One half of a toy robot's gear case carries a size 130 motor (can 20.1 mm across, 15.1 over its flats, front boss 6.1) and every fixed pin of the drive. From the crank axis (back, up), with depths from the seam, the motor is at (0.7, 43.0) with its face at depth 8.3; 2 mm gear pins, 20 long and ending at depth 11.2, are at (3.0, 32.3), (-5.2, 24.1) and (2.5, 14.3), with gear hubs ending at 7.2, 7.2 and 8.3; 4 mm leg pins pass through at (-7, -22) and (9, -22), a 6.2 mm crank sleeve at the origin and a 4 mm hexagonal shaft at (0, 56.5). The cover's screws come at (10.4, -13), (-12.2, 11.3), (-10.6, 38) and (8.3, 47.2), the last gear pin bears up to 30 N, there is room from 17.4 ahead to 15.4 behind, less 2 ahead from 10.2 below the crank axis to 6.1 above it and less 1.5 at 32.5 above, where a circuit board's pins and screw heads stand out, and 100,000 are needed a year.

Gear centres hold best if one piece sets them, so motor and pins are pressed into this half and the cover merely finds them. Only the crank's gear turns in the cover, so the last centre distance, 14.5 mm, also rests on how truly the cover sits on the pins. It is an ABS tray 10 mm deep with 1.5 mm walls.

The gear pins go into blind octagonal seats, 1.94 mm across flats. The flats grip and give way, where a tight round hole would split its boss. The mouth of each seat lies 0.2 mm from its gear's hub and so sets the end play.

The motor's front boss is piloted in a 6.25 mm hole, whose 0.15 mm of play keeps the first centre distance within 0.08 mm; the grip on the can takes up that play and sets it. A collar reaching 9 mm along the can grips it over the first 2.9 mm and then widens, so the motor starts easily by hand. The 4 mm pins have the same 2.9 mm of grip, with 0.06 mm of interference.

The crank sleeve turns in a plain 6.4 mm hole. A lug with a 5.2 mm hole holds the hexagonal shaft loosely during assembly. Four bosses take the cover's screws.

CAD program (CadQuery, mm):

```python
"""Gearbox tub. x runs back and y up, with the crank axis at (0, 149); the seam is at z = 0 and depth runs along -z."""

import math
import cadquery as cq

WALL = 1.6
RIB = 1.2
LEAN = math.tan(math.radians(1))  # draft
BORE_LEAN = math.tan(math.radians(0.6))  # draft in wells and seats
SHUT_LEAN = math.tan(math.radians(3.5))  # draft of an opening's edge, beside which the mould's halves shut on each other
EDGE_R, ROOM_R, ROOT_R = 0.3, 1.1, WALL / 2  # the least radius of a corner, outside and in a room; the radius where two walls meet
PLAY = 0.2  # between mouldings that move
TIGHT, GRIP, LEAD_IN = 0.06, 2.9, 0.5  # a press fit's interference, and its length without draft in a shell; a bore's chamfer
DEEP = 42  # past the top of every shell
SCREW_LONG = 8
PILOT_D, BOSS_D = 1.9, 4.8  # core hole, boss
WALL_BOSS_D = 6.6  # a boss that joins a side wall
SPIGOT, WELL_FLOOR = 1, 2.4  # a boss enters the well's post by 1; the screw's head bears 2.4 above the seam
SHOULDER_Z = 205.5
HIP_Z = 127
HIP_Y, LINK_Y = -7, 9  # the leg's pins and its link's stand either side of the weight
CRANK_Z = 149
PIN_D = 4
HIP_BOSS_D = 6.6
HIP_BOSS_X = 12.2
MODULE = 0.5
PINION = 10
WHEELS = (34, 36, 40, 48)
TRAIN_TURNS = (-12, 45, -38, 10)  # each line of centres from upright, toward the back
GEAR_HUB_D, GEAR_HUB_X, GEAR_PIN_D, GEAR_PIN_X = 3.9, 7.2, 2, -11.2  # pressed home in the tub; the cover shuts them in
CASE = [(-11.5, 121.3), (13.6, 121.3), (15.2, 140), (15.2, 181), (12.6, 186), (12.6, 198), (8.5, 201.9), (-11, 201.9), (-14.9, 198),
        (-14.9, 179), (-16.6, 175.5), (-16.6, 158.5), (-14.5, 154), (-14.5, 141), (-11.5, 136)]
CASE_H, CASE_WALL, LUG_D = 10, 1.5, 8.6  # a lug on each half carries the shoulder shaft during assembly
CASE_SCREWS = [(10.4, 136), (-12.2, 160.3), (-10.6, 187), (8.3, 196.2)]
MOTOR_X, MOTOR_COLLAR = -8.3, 9  # the motor's face; the depth of the collar round it
SHOULDER_SHAFT_AF = 4
SLEEVE_D = 6.2
MOTOR_D = 20.1
MOTOR_FLATS = 15.1
MOTOR_BOSS_D = 6.1


def polar(r, degrees, about=(0, 0)):
    return about[0] + r * math.cos(math.radians(degrees)), about[1] + r * math.sin(math.radians(degrees))


def square(u0, u1, v0, v1):
    return [(u0, v0), (u1, v0), (u1, v1), (u0, v1)]


def outline(points, h, inset, r, least):
    """A closed wire at height h, moved in by inset; its corners are rounded by r, and keep the least radius as they move in."""
    points = [cq.Vector(u, v, h) for u, v in points]
    corners = []
    for k, p in enumerate(points):
        a = (p - points[k - 1]).normalized()
        b = (points[(k + 1) % len(points)] - p).normalized()
        corners.append((p + cq.Vector(-(a + b).y, (a + b).x, 0) * (inset / (1 + a.dot(b))), a, b))
    arcs = []
    for k, (p, a, b) in enumerate(corners):
        half = math.acos(a.dot(b)) / 2
        room = 0.45 * min((p - corners[k - 1][0]).Length, (p - corners[(k + 1) % len(corners)][0]).Length)
        run = min(max(r - math.copysign(1, a.cross(b).z) * inset, least) * math.tan(half), room)
        arcs.append((p - a * run, p + (b - a).normalized() * (run * math.tan(half / 2)), p + b * run))
    edges = []
    for k, arc in enumerate(arcs):
        edges += [cq.Edge.makeLine(arcs[k - 1][2], arc[0]), cq.Edge.makeThreePointArc(*arc)]
    return cq.Wire.assembleEdges(edges)


def prism(points, h0, h1, inset=0.0, r=0.0, bevel=0.0, least=EDGE_R):
    """An outline raised from h0 to h1 with draft; it has its sizes at the seam."""
    levels = [(h0, 0), (h1 - bevel, 0), (h1, bevel)] if bevel else [(h0, 0), (h1, 0)]
    wires = [outline(points, h, inset + more + LEAN * h, r, least) for h, more in levels]
    return cq.Workplane(obj=cq.Solid.makeLoft(wires, True))


def pin(at, d, h0, h1, lean=0.0):
    """A round pin, d across at h0; it narrows upward by lean."""
    if not lean:
        return cq.Workplane(origin=(*at, h0)).circle(d / 2).extrude(h1 - h0)
    return cq.Workplane(obj=cq.Solid.makeCone(d / 2, d / 2 - lean * (h1 - h0), h1 - h0, cq.Vector(*at, h0), cq.Vector(0, 0, 1)))


def bore(at, d, mouth, floor):
    """A cored hole, d across at its mouth, with draft toward its floor."""
    return pin(at, d + 6 * BORE_LEAN, mouth - 3, floor, BORE_LEAN)


def press_seat(at, d, h0, h1):
    """An octagon for a steel pin: its flats grip and give way, where a round hole would split its boss."""
    return (cq.Workplane(origin=(*at, h0)).transformed(rotate=(0, 0, 22.5))
            .polygon(8, (d - TIGHT) / math.cos(math.radians(22.5))).extrude(h1 - h0))


def lead_in(at, d, mouth, way=1, size=LEAD_IN):
    """The chamfer at the mouth of a bore that runs up (way 1) or down (way -1) from there."""
    return cq.Workplane(obj=cq.Solid.makeCone(d / 2 + size + 0.1, d / 2 - 0.1, size + 0.2,
                                              cq.Vector(*at, mouth - 0.1 * way), cq.Vector(0, 0, way)))


AXES = [(0, CRANK_Z)]  # motor, three compound gears, crank
for wheel, slant in zip(WHEELS[::-1], TRAIN_TURNS[::-1]):
    AXES = [polar(MODULE * (PINION + wheel) / 2, 90 - slant, AXES[0]), *AXES]


def can_seat(grow, h0, h1, lean=0.0):
    """The motor's outline, grown by so much at h0."""
    across, rise = MOTOR_FLATS + 2 * grow, h1 - h0
    flats = (cq.Workplane(origin=(*AXES[0], h0)).rect(40, across)
             .workplane(offset=rise).rect(40, across - 2 * lean * rise).loft(ruled=True))
    return pin(AXES[0], MOTOR_D + 2 * grow, h0, h1, lean).intersect(flats)


inside, shaft = CASE_H - CASE_WALL, (0, SHOULDER_Z)
case = prism(CASE, 0, CASE_H, r=2, bevel=0.5)
room = prism(CASE, -0.3, inside, CASE_WALL, r=2, least=ROOM_R).faces(">Z").edges().fillet(ROOT_R)  # what is hollowed out from the seam

skin = cq.Workplane()  # outer bodies
dents = cq.Workplane()  # wells, open to the outside
ribs = cq.Workplane()  # ribs and bosses that stand in the room
notches = cq.Workplane()  # openings and bores, open toward the seam
pegs = cq.Workplane()  # what stands past the seam
pilots = cq.Workplane()

# the screws' bosses, whose spigots locate the cover
for at in CASE_SCREWS:
    ribs.add(pin(at, WALL_BOSS_D, -2, DEEP, -BORE_LEAN))
    pegs.add(pin(at, BOSS_D - 0.5, -SPIGOT, 0, -0.25))
    pilots.add(bore(at, PILOT_D, 0, SCREW_LONG - WELL_FLOOR + 0.7))

# the shoulder shaft's lug, and the opening below it
lug_h = CASE_H - 0.05 - (inside - 1)
lug_top_d = LUG_D - 2 * LEAN * lug_h
skin.add(cq.Workplane(origin=(0, SHOULDER_Z - 3, inside - 1)).slot2D(6 + LUG_D, LUG_D, 90)
         .workplane(offset=lug_h).slot2D(6 + lug_top_d, lug_top_d, 90).loft(ruled=True))
u, v0, v1 = LUG_D / 2 + 0.5, CASE[6][1] - PLAY, SHOULDER_Z + LUG_D
low, shut = BORE_LEAN * (inside + 1), SHUT_LEAN * (inside + 1)
notches.add(cq.Workplane(origin=(0, 0, -1)).polyline(square(-u - shut, u + shut, v0 - low, v1 + shut)).close()
            .workplane(offset=inside + 1).polyline(square(-u, u, v0, v1)).close().loft(ruled=True))
notches.add(pin(shaft, SHOULDER_SHAFT_AF + 1.2, inside - 0.5, CASE_H + 0.5))

# the gear pins
for at in AXES[1:-1]:
    mouth = inside if at == AXES[3] else GEAR_HUB_X + PLAY
    ribs.add(pin(at, GEAR_HUB_D + 0.5, mouth, DEEP, -LEAN))
    skin.add(pin(at, GEAR_HUB_D + 0.7, inside + 0.5, RIB - GEAR_PIN_X, LEAN))
    notches.add(lead_in(at, GEAR_PIN_D, mouth, size=0.3))
    notches.add(press_seat(at, GEAR_PIN_D, mouth - 0.5, -GEAR_PIN_X))

# the hip pins
for at in ((HIP_Y, HIP_Z), (LINK_Y, HIP_Z)):
    skin.add(pin(at, HIP_BOSS_D, inside + 0.5, HIP_BOSS_X, BORE_LEAN))
    ribs.add(pin(at, HIP_BOSS_D, inside - 1, DEEP, -LEAN))
    notches.add(pin(at, PIN_D - TIGHT, inside - 2, HIP_BOSS_X - 1))
    notches.add(lead_in(at, PIN_D, inside - 1))
    dents.add(pin(at, PIN_D + 0.08, inside - 1 + LEAD_IN + GRIP, HIP_BOSS_X + 0.5, -BORE_LEAN))
    dents.add(lead_in(at, PIN_D, HIP_BOSS_X, -1, 0.3))

# the motor's front boss is piloted in the floor, and its can is gripped next to it
seat, grip, end = (more - MOTOR_X for more in (0, GRIP, MOTOR_COLLAR))
ribs.add(pin(AXES[-1], SLEEVE_D + 2.8, GEAR_HUB_X + PLAY, DEEP, -LEAN))
ribs.add(can_seat(RIB, seat - 1.4, CASE_H, -LEAN))
collar = can_seat(CASE_WALL + 0.2, inside + 0.5, end, BORE_LEAN)
skin.add(collar)

# the radius round the foot of the collar, as far as the floor reaches
u, v = AXES[0]
foot = cq.selectors.BoxSelector((u - 13, v - 11, CASE_H - 0.1), (u + 13, v + 11, CASE_H + 0.1))
skin.add(cq.Workplane(origin=(u, v, inside - 0.5)).rect(30, 25).extrude(CASE_H - inside + 0.5)
         .union(collar).edges(foot).fillet(ROOT_R)
         .intersect(prism(CASE, CASE_H - 0.3, CASE_H + 2, 1, r=2)))

notches.add(pin(AXES[-1], SLEEVE_D + PLAY, GEAR_HUB_X, CASE_H + 0.5))
notches.add(pin(AXES[0], MOTOR_BOSS_D + 0.15, seat - 2, seat + 1))
dents.add(can_seat(-TIGHT / 2, seat, grip).faces("<Z").edges().fillet(ROOT_R))
dents.add(can_seat(-TIGHT / 2, grip, end + 0.5, -3 * LEAN))

# the shell: its skin, less its dents and its hollow, with its pegs
shell = case.union(skin).cut(dents).cut(room.cut(ribs)).cut(notches).union(pegs).cut(pilots)

result = shell.mirror("XY")
```
